A small belt drives a robot's wrist reducer through this shaft, at up to 4,500 rpm and 1 N m. Along the shaft, from the reducer's seat in the forearm, one ball bearing (8 mm bore, 5 mm wide) lies 0 to 5 mm outward and a like one 20 to 25 mm inward; between them come a grease seal for a 10 mm shaft, its lip 9.7 mm across when free and about 2 mm inward, which the shaft enters with its outer end first, and the reducer's wave generator, 10 mm bore with a flat 4.52 mm from its axis all along it, from 4.5 to 19 mm inward, locked by two M4 set screws at right angles; a pulley of 8 mm bore with one set screw sits 7.1 to 16.1 mm outward, under a cover at 18 mm. It runs in grease, and 300 are wanted a year.

C45 turns well and can be hardened just where a seal rubs, so the shaft is turned from it, and its journals and seal track are ground.

The middle is 9.98 mm across for generator and seal, with an 8.009 mm journal at each end. The steps between them locate both bearings, which sit with 0.009 mm of interference. Under the seal's lip the track is induction hardened. A cone of about 20 degrees leads from the outer bearing's shoulder, 9.4 mm across, up to the track, so the lip isn't cut when the shaft is pushed in.

Two flats, 0.5 mm deep, take one set screw each; the generator's second screw bears on the round. The generator's starts 4.5 mm inward, which leaves the track under the lip fully round. The pulley's runs out at the shaft's end.

The shaft is 40.1 mm long and ends 1 mm inside the pulley. At 1 N m the 8 mm end sees about 12 MPa of shear at its flat, so bearings and seal set the sizes.

CAD program (build123d, mm):

```python
"""Input shaft. z = 0 is the wrist's centre: the reducer's seat in the forearm is z = 47.5, and outward is +z."""

import math
from typing import NamedTuple
from build123d import *

LEAD = 0.5
TIGHT = 0.009
KEYWAY = {19: (6, 2.8), 14: (5, 2.3)}  # DIN 6885: width, and depth in the hub


class Motor(NamedTuple):
    """An AC servo motor with brake and absolute encoder. Its face is z = 0 and its shaft points to +z."""
    frame: float
    pilot: float
    circle: float
    screw: int
    shaft: float
    reach: float
    flange: float
    stator: float
    brake: float
    brake_size: float
    encoder: float
    encoder_d: float
    socket: tuple  # the encoder's, across and out from the axis; the power socket mirrors it
    outlet: str  # where the sockets are: on the "brake", at the "rear" end, on the stator's "side", or on the encoder's "cap"

    @property
    def small(self):
        return self.frame == 40


class Gear(NamedTuple):
    """A strain wave reducer with its output bearing. Its seat is z = 0 and its output faces +z."""
    outer: float
    ring: float
    circle: float
    count: int
    out_d: float
    out_high: float
    out_circle: float
    out_count: int
    screw: int
    teeth_d: float
    bore: float
    shaft: float = 0  # of a hollow unit: its input shaft, how far that stands out, and the rear cover
    tail: float = 0
    cover_d: float = 0
    cover: float = 0
    out_screw: int = 0  # where it differs from the ring's

    @property
    def high(self):
        return self.ring + self.out_high

    @property
    def quill(self):
        """The outside of the keyed quill that takes a motor's shaft, runs in both covers and stands out past the output; 0 where there is none."""
        return self.bore + 11 if self.bore in KEYWAY and not self.shaft else 0


class Pulley(NamedTuple):
    """An HTD pulley. Its teeth begin at z = 0, and the flange follows them."""
    pitch: float
    teeth: int
    wide: float
    flange_d: float
    long: float
    hub_d: float
    bore: float
    screw: int
    screw_at: float
    passage: float = 0  # the narrower bore round a cable sleeve, and where the shaft ends
    shaft_end: float = 0

    @property
    def tip_d(self):
        return self.pitch * self.teeth / math.pi - 2 * HTD[self.pitch][0]


MOTOR_100 = Motor(40, 30, 46, 4, 8, 18, 5, 48, 24, 36, 24, 32, (4, 19), "cap")
GEAR_5 = Gear(80, 15, 72, 8, 60, 5, 54, 12, 3, 42, 10)
HTD = {3: (0.38, 0.95, 1.28, 0.3, 8, 1.2), 5: (0.57, 1.6, 2.2, 0.48, 6, 1.7)}
PULLEY_100 = Pulley(3, 36, 7.5, 37, 9, 37, MOTOR_100.shaft, 3, 4)
INPUT_BEARING = (8, 16, 5)
FAR_SPLIT = 54
SEAL_BOSS = (26, 3.5)
SEAT_5 = 47.5
BELT_5_LOW = 54.6
OUTPUT_5 = SEAT_5 - GEAR_5.high
WAYS = {"+X": (1, 0, 0), "-X": (-1, 0, 0), "+Y": (0, 1, 0), "-Y": (0, -1, 0), "+Z": (0, 0, 1), "-Z": (0, 0, -1)}
CUT = Mode.SUBTRACT


def facing(way, at=(0, 0, 0), turn=0):
    """The plane at a place that looks along one of the six ways."""
    x = Vector(0, 1, 0) if way[1] == "X" else Vector(1, 0, 0)
    return Plane(at, x_dir=x.rotate(Axis((0, 0, 0), WAYS[way]), turn), z_dir=WAYS[way])


class Cut(NamedTuple):
    """A machined face, pocket or bore that is open along way: its floor's centre, a diameter or (width, length, corner), and its height."""
    name: str
    way: str
    at: tuple
    size: object
    high: float
    fit: bool = False
    island: tuple = ()  # what stays standing in it: a size, and how far off its centre


def spun(profile):
    """The solid that a half section of (diameter, height) points sweeps about z."""
    return Solid.revolve(Face(Wire.make_polygon([(d / 2, 0, z) for d, z in profile])), 360, Axis.Z)


def turn(profile, way="+Z", at=(0, 0, 0), mode=Mode.ADD):
    add(facing(way, at) * spun(profile), mode=mode)


def rounded(size):
    """A circle, or a rectangle with round corners, as a face about the origin."""
    with BuildSketch(mode=Mode.PRIVATE) as sketch:
        RectangleRounded(*size) if isinstance(size, tuple) else Circle(size / 2)
    return sketch.sketch.face()


def hole_shape(holes):
    d, bottom = holes.d, -holes.drill_depth
    if len(holes.sink) == 3:
        mouth = [(0, holes.sink[2]), (holes.sink[0], holes.sink[2]), (holes.sink[0], -holes.sink[1]), (d, -holes.sink[1])]
    else:
        mouth = [(0, 0), (holes.sink[0], 0), (d, (d - holes.sink[0]) / 2)] if holes.sink else [(0, 0), (d, 0)]
    if holes.through:
        return spun([*mouth, (d, bottom), (0, bottom)])
    pilot = [(holes.drill_d, -holes.depth), (holes.drill_d, bottom)] if holes.kind != "drill" else []
    return spun([*mouth, (d, -holes.depth), *pilot, (0, bottom - holes.drill_d / 2 * math.tan(math.radians(20)))])


def cut_shape(cut):
    if cut.fit:
        return spun([(0, 0), (cut.size, 0), (cut.size, cut.high - LEAD), (cut.size + 2 * LEAD, cut.high), (0, cut.high)])
    floor = rounded(cut.size)
    return Solid.extrude((floor - Pos(*cut.island[1]) * rounded(cut.island[0])).face() if cut.island else floor, (0, 0, cut.high))


def machine(features):
    """Takes faces, pockets, bores and holes out of the part in hand."""
    for feature in features:
        if isinstance(feature, Cut):
            add(facing(feature.way, feature.at) * cut_shape(feature), mode=CUT)
        else:
            add([facing(feature.way, at, 17) * hole_shape(feature) for at in feature.spots], mode=CUT)


def broken(profile, *at, size=LEAD):
    """A half section with a 45 degree lead-in at the points with these numbers."""
    out = []
    for k, point in enumerate(profile):
        for other in (profile[k - 1], profile[(k + 1) % len(profile)]) if k in at else (point,):
            share = size / math.hypot((other[0] - point[0]) / 2, other[1] - point[1]) if k in at else 0
            out.append((point[0] + share * (other[0] - point[0]), point[1] + share * (other[1] - point[1])))
    return out


FLAT = 0.5
INPUT_END, INPUT_STEP = BELT_5_LOW + PULLEY_100.long - 1, SEAT_5 - SEAL_BOSS[1] - 1
JOURNAL, TRACK = INPUT_BEARING[0] + TIGHT, GEAR_5.bore - 0.02  # both are ground; the track is induction hardened under the seal's lip
INPUT_SHOULDER, TRACK_LEAD = 9.4, 0.8  # a cone leads the seal's lip from the bearing's shoulder onto the track


def input_profile(stock=0):
    """The input shaft's half section, with stock for grinding on its journals and its track."""
    journal, track, start = JOURNAL + 2 * stock, TRACK + 2 * stock, OUTPUT_5 - INPUT_BEARING[2]
    return broken([(0, start), (journal, start), (journal, OUTPUT_5), (track, OUTPUT_5), (track, SEAT_5 - TRACK_LEAD),
                   (INPUT_SHOULDER, SEAT_5), (journal, SEAT_5), (journal, FAR_SPLIT - 1), (INPUT_BEARING[0] - 0.02, FAR_SPLIT), (INPUT_BEARING[0] - 0.02, INPUT_END), (0, INPUT_END)], 1, 9)


INPUT_CUTS = [Cut("generator flat", "+X", (GEAR_5.bore / 2 - FLAT, 0, INPUT_STEP - 8), (20, 16, 3), 2),
              Cut("pulley flat", "+X", (INPUT_BEARING[0] / 2 - FLAT, 0, BELT_5_LOW + 8), (20, 16, 3), 2)]
profile = input_profile()
features = INPUT_CUTS
grooves = ()

with BuildPart() as part:
    with BuildSketch(Plane.XZ):
        Polygon(*[(d / 2, z) for d, z in profile], align=None)
    revolve(axis=Axis.Z)
    for groove in grooves:
        turn(groove, mode=CUT)
    machine(features)

result = part.part
```
